Two forks of a robot arm have a round hole in the floor between their cheeks, through which a cable is fed at assembly. Design the closure that keeps dust out afterwards. The hole is Ø32 with a 0.5 mm lead-in and goes right through the floor, which is at least 5 mm thick, in a painted aluminium casting. It carries no load, but must stay put when the arm hangs upside down, and a fitter should get it in and out without tools that mark the paint. The yearly need is 40.

Nothing loads this piece, so it only has to grip, seal and come out again. A 1.5 mm O-ring does the first two: it sits in a groove 2 mm wide, whose floor lies 1.3 mm from the Ø32 bore, and so is squeezed by 13%. The plug goes in by thumb. Its top is a plain disc of Ø36, 1 mm proud, flat enough for a suction cup to pull it out.

The spigot is Ø31.88 and 4.5 mm long, which stays inside the hole, by 0.5 mm where the floor is only 5 mm thick. It is hollowed to Ø27.2, leaving 1.1 mm behind the groove. I turn it from black acetal bar: it won't scratch the paint, needs no paint itself, and 40 a year don't pay for a mould.

CAD program (CadQuery, mm):

```python
"""Floor plug."""

import cadquery as cq

LOOSE = 0.12  # play in a wide bore that is milled round, and on a bought body
LEAD = 0.5  # lead-in chamfer

# closes the hole through which the cable is fed
CAP = 36
CAP_SEAT = 32  # the bore that the plug goes into; it is plain, and the O-ring's grip alone holds the plug
CAP_PROUD = 1
CAP_T = 1.5
CAP_SPIGOT = 4.5
CAP_WALL = 2.4
CAP_GROOVE_Z = -2.5

# O-ring of cord 1.5: greased and squeezed by 13%, it holds the plug
O_RING_GLAND = 1.3
O_RING_GROOVE = 2

inside = CAP_SEAT - 2 * CAP_WALL
ceiling = CAP_PROUD - CAP_T
spigot = CAP_SEAT - LOOSE

cap = cq.Workplane("XY").circle(CAP / 2).extrude(CAP_PROUD).faces(">Z").edges().chamfer(LEAD)
cap = cap.union(
    cq.Workplane("XY").circle(spigot / 2).extrude(-CAP_SPIGOT).faces("<Z").edges().chamfer(LEAD)
)
cap = cap.cut(
    cq.Workplane("XY", origin=(0, 0, -CAP_SPIGOT)).circle(inside / 2).extrude(CAP_SPIGOT + ceiling)
)

# O-ring's groove
groove = (
    cq.Workplane("XY", origin=(0, 0, CAP_GROOVE_Z - O_RING_GROOVE / 2))
    .circle(CAP_SEAT / 2)
    .circle(CAP_SEAT / 2 - O_RING_GLAND)
    .extrude(O_RING_GROOVE)
)

result = cap.cut(groove)
```
